A robot vacuum cleaner needs a rating label with a print area of 45 x 25 mm that stays readable for the product's life. It goes on the ABS underside of the dust bin, which is flat out to a radius of 144 mm from the robot's centre and then slopes up; the label's centre lies 126.5 mm behind that centre, with its long side across. The surface runs 10 mm above the floor, is wiped with a damp cloth and rubs on hands and tables whenever the bin is emptied, and 30,000 bins are built a year.

The print must survive wiping and rubbing, which paper wouldn't, so the label is self-adhesive polyester film, 0.2 mm thick, cut on a steel-rule die.

It measures 49 x 29 mm, which puts a 2 mm border round the print area, for the tolerance between printing and cutting. The rear corners then lie 24.5 mm to the side and 141 mm back, or 143.1 mm from the robot's centre. They stay just on the flat; on the slope beyond 144 mm they would lift.

The corners have a radius of 1 mm, since sharp ones are the first to peel when a hand slides over them.

The part in CadQuery (millimetres):

```python
"""Label, the way up it lies under the bin: the origin is the middle of its printed face, which looks down; x runs across the robot, y forward."""

import cadquery as cq

LABEL = (49, 29)
LABEL_T = 0.2
LABEL_R = 1

result = (
    cq.Workplane("XY")
    .rect(*LABEL)
    .extrude(LABEL_T)
    .edges("|Z")
    .fillet(LABEL_R)
)
```
